The cradle of a welding turntable is a welded steel box that tilts about a level axis, and this part is its rear wall. From that axis, the deck's underside lies 100 mm up and its rear edge 415 back; the two side plates' inner faces are 720 apart, and their rear edges will follow this part's profile. A thin cover closes the box 215 below the axis. Inside, a gearbox reaches 399 back, from the deck down to 50 below the axis. The box must stay within 450 mm of the axis to swing past the frame. One side plate alone takes the tilt drive's torque, up to 14 kN m, so the wall also helps to keep the box square. 150 cradles a year.

A straight wall down to the cover would put its lower corner √(415² + 215²) = 467 mm from the axis, outside the 450 allowed. Sloping the whole wall would cut into the gearbox. So it drops straight to 100 below the axis, past the gearbox, and then folds inward by 30°. The knee lies √(415² + 100²) = 427 mm out.

The plate is 10 mm S235. Its inner face stands 405 back, 6 mm clear of the gearbox. Full-width edges, 720 long between the side plates, give long seams to deck and sides, and these keep the box from racking.

It is cut by laser and bent once on the brake, with an inside radius of 15, one and a half thicknesses. One bend replaces a welded seam along the knee. The lower edge is left square to the plate, and ends 2.5 mm above the cover.

The part in FreeCAD (millimetres):

```python
"""Rear end. x = 0 is its outer face, 415 behind the tilt axis, and x points out of the box; z is measured from the axis."""

import math
import FreeCAD as App
import Part
from FreeCAD import Vector

CRADLE_Y = 380
DECK_Z = 125
DECK_T = 25
SIDE_T = 20
CRADLE_KNEE, CRADLE_BOTTOM, CRADLE_LEAN, END_T, END_BEND = -100, -215, 30, 10, 15
UNDER_DECK = DECK_Z - DECK_T


def polar(r, angle, about=(0, 0)):
    return about[0] + r * math.cos(math.radians(angle)), about[1] + r * math.sin(math.radians(angle))


END_LINE = [(-END_T / 2, UNDER_DECK), (-END_T / 2, CRADLE_KNEE + END_T / 2 * math.tan(math.radians(CRADLE_LEAN / 2)))]
END_LINE.append(polar((END_LINE[1][1] - CRADLE_BOTTOM - END_T / 2) / math.cos(math.radians(CRADLE_LEAN)), -90 - CRADLE_LEAN, END_LINE[1]))


def bent_section(line, t, radius, lean):
    """The section of a plate that is bent along a middle line."""
    top, knee, bottom = line
    r = radius + t / 2
    centre = (knee[0] - r, knee[1] + r * math.tan(math.radians(lean / 2)))
    sides = []
    for offset in (t / 2, -t / 2):
        points = [(top[0] + offset, top[1])]
        points += [polar(r + offset, angle, centre) for angle in (0, -lean / 2, -lean)]
        points.append(polar(offset, -lean, bottom))
        sides.append([Vector(x, 0, z) for x, z in points])
    outer, inner = sides
    edges = [
        Part.LineSegment(outer[0], outer[1]),
        Part.Arc(outer[1], outer[2], outer[3]),
        Part.LineSegment(outer[3], outer[4]),
        Part.LineSegment(outer[4], inner[4]),
        Part.LineSegment(inner[4], inner[3]),
        Part.Arc(inner[3], inner[2], inner[1]),
        Part.LineSegment(inner[1], inner[0]),
        Part.LineSegment(inner[0], outer[0]),
    ]
    return Part.Face(Part.Wire([e.toShape() for e in edges]))


section = bent_section(END_LINE, END_T, END_BEND, CRADLE_LEAN)
section.translate(Vector(0, -(CRADLE_Y - SIDE_T), 0))
end = section.extrude(Vector(0, 2 * (CRADLE_Y - SIDE_T), 0))

result = end
Part.show(result)
```
